- Two of these, with an idler between them, carry the drive of a robot's tool axis past its wrist joint at 1 to 1. That makes 2,000 a year.
- Datum: the outer face of the ball bearing behind the gear, lengths outward.
- Shaft: 15.01, ending at 23, with a key 5 wide whose top is 9.5 from the axis. The gear must stay put on it without a nut.
- Bearing 15 x 32 x 9: its inner ring is about 20.7 across at the face, its outer ring begins at about 26.
- Idler: module 2.5, 22 teeth, 20°, lying from 7 to 22, 55 away.
- The gear room's lid is at 27.7.
- Peak torque about 50 N·m, reversing, in grease.
- Play adds to the tool's error, so it should be small.

A ratio of 1 to 1 and a centre distance of 55 mm at module 2.5 give 22 teeth and 60 mm over the tips. The peak tooth force is 50 / 0.0275 = 1,820 N. Over the 15 mm width that bends the teeth with about 1,820 / (15 × 2.5 × 0.33) = 147 MPa, which suits case-hardened 16MnCr5. The blank is turned, hobbed and broached. The bore is ground to size after hardening, which can shift it by as much as the 0.025 mm of its press fit.

Only 0.06 mm is taken off each tooth's thickness for backlash.

There is no room or need for a nut. The bore is 14.985 mm and is pressed onto the shaft, and the key carries the torque.

A stepped hub sets the teeth at 7 to 22, level with the idler and 5.7 mm under the lid. Its first 2 mm are 22 mm across, so it pushes on the bearing's inner ring and stays clear of the outer one. Then it widens to 30 mm to support the rim.

The model, in CadQuery:

```python
"""Spur gear. The bearing's outer face, the datum, lies at z = 90, and outward is +Z."""

import math
import cadquery as cq

LEAD_IN = 0.5
WRIST_BACKLASH = 0.06  # off each tooth's thickness
KEY, HUB_KEYWAY = 5, 2.3  # DIN 6885
MODULE, COUNT = 2.5, 22
CASE_FLOOR = 84
START, SHOULDER, TEETH_START, END = CASE_FLOOR + 6, CASE_FLOOR + 8, 97, 112
BORE = 15 - 0.015
PITCH = MODULE * COUNT / 2


def polar(radius, angle):
    return radius * math.cos(math.radians(angle)), radius * math.sin(math.radians(angle))


def half_tooth(radius):
    """Half the angle that a 20 degree involute tooth fills at a radius."""
    pressure = math.radians(20)
    roll = math.acos(min(1, PITCH * math.cos(pressure) / radius))
    return (math.pi * MODULE / 2 - WRIST_BACKLASH) / 2 / PITCH + math.tan(pressure) - pressure - math.tan(roll) + roll


def spur_teeth():
    """The toothed outline, extruded over the whole gear; a tooth stands on +X."""
    root = PITCH - 1.25 * MODULE
    foot = max(PITCH * math.cos(math.radians(20)), root + 0.1)
    radii = [root, *(foot + (PITCH + 1.1 * MODULE - foot) * (k / 5) ** 1.5 for k in range(6))]
    outline = cq.Workplane("XY", origin=(0, 0, START))
    for k in range(COUNT):
        middle = 360 * k / COUNT
        rising = [polar(r, middle - math.degrees(half_tooth(r))) for r in radii]
        falling = [polar(r, middle + math.degrees(half_tooth(r))) for r in reversed(radii)]
        outline = outline.lineTo(*rising[0]) if k else outline.moveTo(*rising[0])
        outline = (
            outline.lineTo(*rising[1])
            .spline(rising[2:], includeCurrent=True)
            .lineTo(*falling[0])
            .spline(falling[1:-1], includeCurrent=True)
            .lineTo(*falling[-1])
        )
    return outline.close().extrude(END - START)


# (radius, z) around the turned blank; edges that stand out are chamfered
blank = (
    cq.Workplane("XZ")
    .polyline([
        (22 / 2 - LEAD_IN, START),
        (22 / 2, START + LEAD_IN),
        (22 / 2, SHOULDER),
        (30 / 2 - LEAD_IN, SHOULDER),
        (30 / 2, SHOULDER + LEAD_IN),
        (30 / 2, TEETH_START),
        (60 / 2 - LEAD_IN, TEETH_START),
        (60 / 2, TEETH_START + LEAD_IN),
        (60 / 2, END - LEAD_IN),
        (60 / 2 - LEAD_IN, END),
        (BORE / 2 + LEAD_IN, END),
        (BORE / 2, END - LEAD_IN),
        (BORE / 2, START + LEAD_IN),
        (BORE / 2 + LEAD_IN, START),
    ])
    .close()
    .revolve(360, (0, 0), (0, 1))
)

# DIN 6885 keyway in the bore, on +X
keyway = cq.Workplane("XY", origin=(0, 0, START)).box(
    BORE / 2 + HUB_KEYWAY, KEY, END - START, centered=(False, True, False)
)

result = blank.intersect(spur_teeth()).cut(keyway)
```
